- Underwater housing of a boat's steerable drive: streamlines the leg, holds the gears in oil, keeps air from the propeller and guards it from below.
- Datum: where the vertical leg axis crosses the propeller axis; x aft, z up.
- Leg: ends at z 12.5; 15.95 in diameter to 26.5, then 16.95. O-ring at 21. Dimples for M5 set screws face aft at 45 and 59. A gear hub turns with the leg from 105 up.
- Bearing carrier, from x 12.5: 19.95 to x 23, 21.9 to x 40, then a 30 mm flange. O-ring at x 17, M3 side threads at x 26.5.
- Two bevel gears, 13.1 across, meet at the datum.
- Propeller: 56 across, hub from x 47.5 to 70.5.
- Water surface: z 89.
- Loads: 260 N upward from the ground, 17 N thrust, 1.9 N m steering.
- 3 a year.

Crossing bores, inner ledges and a streamlined outside in one piece, three times a year: that is a resin print. The seats for leg and carrier are reamed afterwards in a jig, because they set the bevel gears.

The leg stands on a ledge at z 12.5, and the carrier's flange against the tail at x 40. Tapers lead both O-rings in. The ledge takes the ground load on a ring 15.35 by 13.6: 260 N on 40 mm² is 6.5 MPa. Two M5 screws in bonded inserts enter the leg's dimples, hold the fin up and carry the steering torque.

The gear case is 30 across, with 4 mm of wall at its mouth. Oil is filled and drained through a hole in the nose, which takes an insert for an M3 screw. A plate 4 thick and 84 wide lies 3 above the propeller's tips and keeps air from them. Below, the skeg reaches z -36, which is 8 lower than the tips, so the ground meets it first. The fin is 22 thick, which leaves 2.5 beside the leg.

The model, in build123d:

```python
"""Fin. Fin, air plate, gear case and skeg in one piece. The leg stands on a ledge and the carrier against the tail, which sets the bevel gears.

The origin is on the leg's axis, 17 above the brief's datum: the propeller axis lies at z = -17 here.
"""

import math
from itertools import accumulate
from build123d import *

X = Vector(1, 0, 0)
Y = Vector(0, 1, 0)
LOW = (Align.CENTER, Align.CENTER, Align.MIN)
CLEARANCE = {3: 3.4, 4: 4.5, 5: 5.5, 6: 6.6, 8: 9}
HEAD_RATIO = 2.24  # ISO 10642 countersink, over the thread's diameter
LEAD_IN = 0.3
GLUE_GAP = 0.1
INSERT = (4.6, 8)
PROP_Z = -17
BEVEL_BACK = 12.5
AIR_PLATE, AIR_PLATE_T, AIR_PLATE_GAP, AIR_PLATE_CORNER = [(-46, 12), (10, 42), (84, 42)], 4, 3, 10
LEG_Z = PROP_Z + BEVEL_BACK
STEER_GEAR_Z = 101
STEER_HUB = (24, 13)
FIN_TOP = STEER_GEAR_Z - STEER_HUB[1]
LEG_SHANK_D = 17
LEG_TOE = (16, 14)
TOE_TAPER = (12, 13.5)
FIN_SCREW = (5, 16)
FIN_SCREW_Z = (28, 42)
FIN_INSERT, FIN_INSERT_X = (8, 12), 11  # they run in bonded inserts
FIN_ROWS = [(PROP_Z - 36, 14, 3), (PROP_Z - 18, 23, 5), (PROP_Z, 33, 8.5), (PROP_Z + 16, 38, 11), (16, 39, 11), (35, 39, 11), (54, 39, 11),
            (66, 37, 11), (76, 31, 11), (82, 23, 11), (85, 14, 10.5)]
TORPEDO_D, TORPEDO_X, GEAR_ROOM_D, GEAR_ROOM_X, FIN_BOSS_D, BEVEL_WAY = 30, (-42, 40), 20, -9, 23, 13.6  # under water
FILLER_FLAT = 9
FILLER_WAY = 3
GEAR_MOUTH_D, GEAR_TAPER_X = 22, (20, 22.75)  # the O-ring passes the screw holes untouched, and a 20 degree taper leads it in
CARRIER_SCREW_X = 26.5
CARRIER_SCREW_SUNK = 1.1
PROP_D = 56


def half_outline(points):
    """The face between the z axis and (radius, z) points."""
    corners = [(0, points[0][1]), *points, (0, points[-1][1])]
    corners = [p for k, p in enumerate(corners) if k == 0 or math.dist(p, corners[k - 1]) > 1e-9]
    return Face(Wire.make_polygon([(r, 0, z) for r, z in corners]))


def bore_line(steps, start=0.0, mouths=(True, True), edge=LEAD_IN):
    """The corners of a stepped bore, with a lead-in at each open mouth."""
    levels = list(accumulate((length for _, length in steps), initial=start))
    points = [(d / 2, z) for (d, _), a, b in zip(steps, levels, levels[1:]) for z in (a, b)]
    (r0, z0), (r1, z1) = points[0], points[-1]
    first = [(r0 + edge, z0), (r0, z0 + edge)] if mouths[0] else points[:1]
    last = [(r1, z1 - edge), (r1 + edge, z1)] if mouths[1] else points[-1:]
    return first + points[1:-1] + last


def hole(at, along, d, depth, sink=0.0, ream=False):
    """A drilled hole, to that depth at its full diameter; sink is the countersink's diameter."""
    return {"at": Vector(at), "along": Vector(along), "d": d, "depth": depth, "sink": sink, "ream": ream, "tap": 0}


def drills(holes):
    """The solids that these holes take away."""
    tools = []
    for h in holes:
        r, mouth = h["d"] / 2, (h["tap"] or h["d"]) / 2
        points = [(h["sink"] / 2 + 0.5, -0.5), (mouth, h["sink"] / 2 - mouth)] if h["sink"] else [(mouth, -0.5)]
        points += [(mouth, h["tap_depth"]), (r, h["tap_depth"])] if h["tap"] else []
        points += [(r, h["depth"]), (0, h["depth"] + 0.6 * r)]
        face = Face(Wire.make_polygon([(0, 0, -0.5), *((x, 0, z) for x, z in points)]))
        tools.append(Plane(h["at"], x_dir=None if h["along"].X else X, z_dir=h["along"]) * Solid.revolve(face, 360, Axis.Z))
    return tools


def ovals(rows):
    """Level ellipses from (height, half length, half width) rows."""
    return [Face(Wire(Edge.make_ellipse(a, b, Plane.XY.offset(z)))) for z, a, b in rows]


FIN_BOSS_TOP = FIN_TOP - 0.5

nose, tail, r = *TORPEDO_X, TORPEDO_D / 2
filler = bore_line([(INSERT[0] + 2 * GLUE_GAP, INSERT[1]), (FILLER_WAY, GEAR_ROOM_X - nose - INSERT[1])], nose, (False, False))
room = [*filler, (GEAR_ROOM_D / 2, GEAR_ROOM_X), (GEAR_ROOM_D / 2, GEAR_TAPER_X[0]),
        *bore_line([(GEAR_MOUTH_D, tail - GEAR_TAPER_X[1])], GEAR_TAPER_X[1], (False, True))]
socket = [*bore_line([(BEVEL_WAY, BEVEL_BACK), (LEG_TOE[0], TOE_TAPER[0])], PROP_Z, (False, False)),
          *bore_line([(LEG_SHANK_D, FIN_BOSS_TOP - LEG_Z - TOE_TAPER[1])], LEG_Z + TOE_TAPER[1], (False, True))]
with BuildPart() as fin:
    loft(ovals(FIN_ROWS))
    with BuildSketch(Plane.XY.offset(PROP_Z)):
        with BuildLine():
            Spline((nose, FILLER_FLAT / 2), (nose + 9, 0.72 * r), (nose + 30, r), tangents=[(1, 1.2), (1, 0)])
            Polyline((nose + 30, r), (tail, r), (tail, 0), (nose, 0), (nose, FILLER_FLAT / 2))
        make_face()
    revolve(axis=Axis((0, 0, PROP_Z), X))
    with BuildSketch(Plane.XY.offset(PROP_Z + PROP_D / 2 + AIR_PLATE_GAP)) as plate:
        Polygon(*((x, -y) for x, y in AIR_PLATE), *AIR_PLATE[::-1], align=None)
        fillet(plate.vertices(), AIR_PLATE_CORNER)
    extrude(amount=AIR_PLATE_T)
    with Locations((0, 0, FIN_BOSS_TOP - 14)):
        Cylinder(FIN_BOSS_D / 2, 14, align=LOW)
    revolve(half_outline(socket), Axis.Z, mode=Mode.SUBTRACT)
    revolve(Plane.YZ.shift_origin((0, 0, PROP_Z)) * half_outline(room), Axis((0, 0, PROP_Z), X), mode=Mode.SUBTRACT)
    sink = HEAD_RATIO * 3 + 2 * CARRIER_SCREW_SUNK
    add(drills([hole((CARRIER_SCREW_X, way * r, PROP_Z), -way * Y, CLEARANCE[3], 5, sink) for way in (-1, 1)]), mode=Mode.SUBTRACT)
    for start, d in ((0, CLEARANCE[FIN_SCREW[0]]), (FIN_INSERT_X, FIN_INSERT[0] + 2 * GLUE_GAP)):
        with BuildSketch(Plane.YZ.offset(start)), Locations(*((0, z) for z in FIN_SCREW_Z)):
            Circle(d / 2)
        extrude(amount=tail - start, mode=Mode.SUBTRACT)

result = fin.part
```
